A swivelling barrel is held to the cast frame of a sealant gun by one central fastener, through which the push rod runs. Distances are ahead of the frame's flange face.

- The frame has an M20 x 1.5 thread from 0 to 18.5 mm behind the face.
- It clamps a steel washer with a 21 mm hole, whose front face is at 8.8 mm.
- The 8 mm rod passes through it. A plastic bush, 11.35 mm across and 8 mm long, guides the rod and must rest with its front face at 3.8 mm.
- A spring 10.9 mm outside pushes that bush forward from behind, and needs room along the whole length.
- An M8 nut on the rod, 13 mm across flats, stops against its front.
- It carries 1,700 N, at times 3,000 N, and must be tightened from inside a cap with a 59 mm bore.
- 50,000 a year.

Because the rod, bush and spring all pass through it, the fastener is a hollow hexagon screw. Turned from solid, most of the bar would become chips. I die cast it in zinc, cored through, then turn, bore and thread it in one holding so that thread and bush run true.

Load allows the soft metal: between the thread's root of about 18.2 mm and the 11.5 mm bore there are 155 mm², so 3,000 N gives 19 MPa.

The shank is 27 mm long and fills the frame's thread almost to its end. The 11.5 mm bore stops 5 mm short of the washer's face, where a lip holds the bush at 3.8 mm. The opening through the lip is 9.5 mm and widens with 2° of draft. It passes the rod but leaves a ring for the nut to stop on. The head is 27 mm across flats and 4.5 mm high, so a socket fits inside the cap.

The model, in CadQuery:

```python
"""Barrel screw. From the face that bears on the washer; hollow for the catch spring, with a lip for the bush."""

import cadquery as cq
import math

DRAFT = 2
SCREW_THREAD = 20
SCREW_L = 27
SCREW_AF = 27
SCREW_HEAD = 4.5
SCREW_LIP = 9.5
SCREW_MOUTH = 9.5
SPRING_ROOM = 11.5

hexagon = (
    cq.Sketch()
    .regularPolygon(SCREW_AF / 2 / math.cos(math.radians(30)), 6)
    .vertices()
    .fillet(1.5)
)
head = (
    cq.Workplane("XY")
    .placeSketch(hexagon)
    .extrude(SCREW_HEAD, taper=DRAFT)
    .faces(">Z")
    .edges()
    .chamfer(0.5)
)

shank = (
    cq.Workplane("XZ")
    .moveTo(0, -SCREW_L)
    .lineTo(SCREW_THREAD / 2 - 1, -SCREW_L)
    .lineTo(SCREW_THREAD / 2, 1 - SCREW_L)
    .lineTo(SCREW_THREAD / 2, -0.4)
    .tangentArcPoint((0.4, 0.4))
    .lineTo(SCREW_THREAD / 2 + 1, 0)
    .lineTo(SCREW_THREAD / 2 + 1, 1)
    .lineTo(0, 1)
    .close()
    .revolve(360, (0, 0), (0, 1))
)

bore = (
    cq.Workplane("XZ")
    .polyline([
        (0, -SCREW_L),
        (SPRING_ROOM / 2, -SCREW_L),
        (SPRING_ROOM / 2, SCREW_HEAD - SCREW_LIP),
        (SCREW_MOUTH / 2, SCREW_HEAD - SCREW_LIP),
        (SCREW_MOUTH / 2 + SCREW_LIP * math.tan(math.radians(DRAFT)), SCREW_HEAD),
        (0, SCREW_HEAD),
    ])
    .close()
    .revolve(360, (0, 0), (0, 1))
)

result = head.union(shank).cut(bore)
```
